Rods on a robot arm rock on short shafts, and each rod's eye needs guiding sideways between two steel collars. The eye is 37 mm wide and at least 73 mm across, and holds a greased needle bearing of 55 mm outside diameter with lip seals of its own. Each collar is 74 mm across and has a step of 42 mm diameter and 2 mm height, which bears on the bearing's inner ring. That leaves a 2 mm gap between eye and collar on both sides. Side loads are small and the motion is slow, back and forth. The hall is dusty. Six such pivots take two pieces each, which makes 7,200 a year.

A plain flat ring fills the gap: it keeps the eye from wandering and covers the bearing's seals from dust. Acetal slides on steel with little or no grease and doesn't score the collar or the eye.

It is 1.9 mm thick in the 2 mm gap, so the pivot keeps 0.1 mm of play at each side and isn't clamped when the collars are tightened. The 42.3 mm bore runs on the collar's step, which centres it. The outside is 72 mm, 1 mm inside the collar's edge, and it overlaps the eye from the bearing's 55 mm outward.

The ring is turned and parted off from rod. With a plain rectangular section it can go in either way round.

The part in FreeCAD (millimetres):

```python
"""Sealing washer."""

import FreeCAD as App
import Part
from FreeCAD import Vector

WASHER_D = 74

bore, outside, length = 42.3, WASHER_D - 2, 1.9  # guides the eye sideways, and shields the bearing's own seal

piece = Part.makeCylinder(outside / 2, length)
result = piece.cut(Part.makeCylinder(bore / 2, length + 2, Vector(0, 0, -1)))
Part.show(result)
```
